Background: a cardan joint at the end of a precision strut needs a centre piece with two crossing axes and no play on either. All positions are from the crossing point.

Requirements:
- First axis: a fixed pin passes through on a needle bearing, 12 mm outside and 8 mm wide. Two thrust ball bearings, 16 mm outside and 5 mm thick, sit one on each side; their backs are 18.2 mm apart.
- Second axis, square to the first: fork ears with inner faces 20 mm apart. Each holds a needle bearing for an 8 mm journal, from 10 to 18 mm out. The needles' circle varies from 8.013 to 8.035 mm and is gauged for each joint. A set screw bears on each journal's end.
- Tilted 26° about the pin, the piece must stay within 13 mm below the pin's axis.
- Strut force 2,000 N, square to the second axis, leaning 5 to 55° along the pin.
- Vacuum, 0 to 75 °C, bearing grease only.
- 240 a year.

Needles run directly on this piece, so it needs a hard surface that does not rust without oil. Stainless 420 gives both, at 54 HRC. It is turned with its two journals, milled to a block, hardened, and then ground at the bearing surfaces.

Each journal is ground 0.006 mm over its gauged needle circle, 8.03 mm nominal, which leaves preload instead of play. It carries half the thrust about 4 mm from its root: 1,000 × 4/51 = 78 MPa.

The block is 19 mm between the ears, 0.5 mm clear on each side. Tilted by 26°, its corner reaches 9.5 (cos 26° + sin 26°) = 12.7 mm down, inside the 13 mm allowed. Along the pin it is 17 mm. Recesses of 16.1 mm sink the thrust bearings 4.4 mm into it, which keeps the joint short. The 8.2 mm web between them holds the needle bearing and is as thick as the journals, so their force runs straight into it.

CAD program (build123d, mm):

```python
"""Cross. The trunnions run along Z, the pin's bearings along Y."""

from math import hypot
from build123d import *

EDGE = 0.5
SMALL_EDGE = 0.3
DOWN = (Align.CENTER, Align.CENTER, Align.MAX)
NEEDLE, BALL_THRUST = (8, 12, 8), (8, 16, 5)  # HN0808, 6.7 kN static; F8-16M, 5 kN static; packed with vacuum grease
NEEDLE_SEAT, ENVELOPE = NEEDLE[1] - 0.015, NEEDLE[0] + 0.024  # the middle of N6, and under the needles the middle of F8
NEEDLE_PRELOAD = 0.006  # 0.004 at the least, which is what a fork ear takes away at 75 C, as it grows more than the journal
JOURNAL = ENVELOPE + NEEDLE_PRELOAD
CROSS_BLOCK, CROSS_FLATS, CROSS_WEB, CROSS_RECESS = 19, 17, 8.2, BALL_THRUST[1] + 0.1  # square; along the pin; the thrust bearings lie in recesses
CROSS_STEPS = [(JOURNAL, 7.5), (25, CROSS_BLOCK), (JOURNAL, 7.5)]
CROSS_L = sum(length for _, length in CROSS_STEPS)


def facing(origin, normal, x_dir=(0, 0, 1)):
    """The plane of a side face; its x runs along the piece unless told otherwise."""
    return Plane(origin, x_dir, normal)


def drill(d, depth):
    Cylinder(d / 2, depth, align=DOWN, mode=Mode.SUBTRACT)


def lead_in(d, edge=SMALL_EDGE):
    Cone(d / 2, d / 2 + edge, edge, align=DOWN, mode=Mode.SUBTRACT)


def contour(steps, edge=EDGE, inside=False, z=0):
    """(r, z) along (diameter, length) steps, with every outer corner chamfered."""
    way, points = -1 if inside else 1, []
    for i, (d, length) in enumerate(steps):
        before, after = (min(edge, way * (d - steps[k][0]) / 2) if 0 <= k < len(steps) else edge for k in (i - 1, i + 1))
        points += [(d / 2 - way * before, z), (d / 2, z + before)] if before > 0 else [(d / 2, z)]
        z += length
        points += [(d / 2, z - after), (d / 2 - way * after, z)] if after > 0 else [(d / 2, z)]
    return [p for p, q in zip(points, [None] + points) if q is None or hypot(p[0] - q[0], p[1] - q[1]) > 1e-6]


def spin(outer, inner=None):
    """Revolves the section between two contours about Z."""
    inner = inner or [(0, outer[0][1]), (0, outer[-1][1])]
    with BuildSketch(Plane.XZ) as section:
        Polygon(*outer, *inner[::-1], align=None)
    revolve(section.sketch, Axis.Z)


def lathe(outside, inside=None, edge=EDGE, z=0):
    spin(contour(outside, edge, z=z), inside and contour(inside, edge, True, z))


with BuildPart() as cross:
    lathe(CROSS_STEPS, z=-CROSS_L / 2)
    Box(CROSS_BLOCK, CROSS_FLATS, CROSS_L, mode=Mode.INTERSECT)
    with Locations(*[facing((0, side * CROSS_FLATS / 2, 0), (0, side, 0)) for side in (-1, 1)]):
        drill(CROSS_RECESS, (CROSS_FLATS - CROSS_WEB) / 2)
        lead_in(CROSS_RECESS)
    with Locations(*[facing((0, side * CROSS_WEB / 2, 0), (0, side, 0)) for side in (-1, 1)]):
        drill(NEEDLE_SEAT, CROSS_WEB)
        lead_in(NEEDLE_SEAT)

result = cross.part
```
